Under the front edge of a TV cabinet's top runs a rail between two posts. It keeps the top from sagging under a 25 kg television, where 3 mm is the limit, and holds the posts at their distance. 10,000 a year.

Datum: middle of the rail's length, front face, underside of the top; y back, z up.

The posts' inner edges are at x = ±334, and they are 18 thick from y = 0. Each has a 6 mm dowel hole, 16 deep, at y = 9, z = -13, and a bolt standing out at y = 10, z = -33, for a standard 15 mm cam centred 34 mm from the post. The top has two such bolts hanging down at x = ±170, y = 10. The customer turns the cams from behind, out of sight. The shelf's surface is at z = -234, and at least 175 mm must stay open above it.

I stand a pine strip on edge: 668 mm long, 46 high and 18 thick. Even if it carried the whole television alone at mid-length, it would sag 245 x 668³ / (48 x 9,000 x 146,000) = 1.2 mm. It leaves 188 mm open above the shelf.

The cams fix the height from the other side. A seat for one of the top's bolts is centred 34 mm down and has a radius of 7.5 mm, so 4.5 mm of wood remains below it. All four seats are sunk 12.5 mm from the rear face, and the front keeps 5.5 mm of closed wood.

Each end has one dowel and one cam, 20 mm apart. The cam draws the shoulder tight, and the dowel stops the rail from turning about the bolt. The strip is moulded with 1.5 mm rounded edges and sawn to length. The router then cuts the seats, and a jig bores the rest.

The model, in CadQuery:

```python
"""Top rail. The origin is the middle of the strip: 9 mm behind its front face and 23 mm below the underside of the top."""

import cadquery as cq

WIDTH = 800
STRIP_W, STRIP_T, EASE = 46, 18, 1.5  # the moulded strip of posts, rails and door frames
OVERHANG = 20
OUTER_X = WIDTH / 2 - OVERHANG
OPENING = 2 * (OUTER_X - STRIP_W)
CAM_D = 15
CAM_AXIS = 8
CAM_DEPTH = 12.5
CAM_BOLT_L = 34
CAM_BOLT_HOLE = 8
DOWEL_D, DOWEL_L, DOWEL_ROOM = 6, 30, 1
RAIL_DOWEL_PITCH, RAIL_CAM_X = 20, 170

length = OPENING
rail_y = STRIP_T / 2 - CAM_AXIS
upper, lower = RAIL_DOWEL_PITCH / 2, -RAIL_DOWEL_PITCH / 2
bolt_depth = CAM_BOLT_L - CAM_BOLT_HOLE / 2

strip = cq.Workplane("XY").box(length, STRIP_T, STRIP_W).edges("|X").fillet(EASE)

# dowel and cam bolt holes in the ends
for s in (-1, 1):
    end = cq.Workplane("YZ", origin=(s * length / 2, 0, 0))
    dowel_hole = end.moveTo(0, upper).circle(DOWEL_D / 2).extrude(-s * (DOWEL_L / 2 + DOWEL_ROOM))
    bolt_hole = end.moveTo(rail_y, lower).circle(CAM_BOLT_HOLE / 2).extrude(-s * bolt_depth)
    strip = strip.cut(dowel_hole).cut(bolt_hole)

# cam bolt holes in the upper edge
top_bolt_holes = (
    cq.Workplane("XY", origin=(0, 0, STRIP_W / 2))
    .pushPoints([(s * RAIL_CAM_X, rail_y) for s in (-1, 1)])
    .circle(CAM_BOLT_HOLE / 2)
    .extrude(-bolt_depth)
)

# cam bores in the rear face
cam_points = [(s * RAIL_CAM_X, STRIP_W / 2 - CAM_BOLT_L) for s in (-1, 1)]
cam_points += [(s * (length / 2 - CAM_BOLT_L), lower) for s in (-1, 1)]
cam_bores = (
    cq.Workplane("XZ", origin=(0, STRIP_T / 2, 0))
    .pushPoints(cam_points)
    .circle(CAM_D / 2)
    .extrude(CAM_DEPTH)
)

result = strip.cut(top_bolt_holes).cut(cam_bores)
```
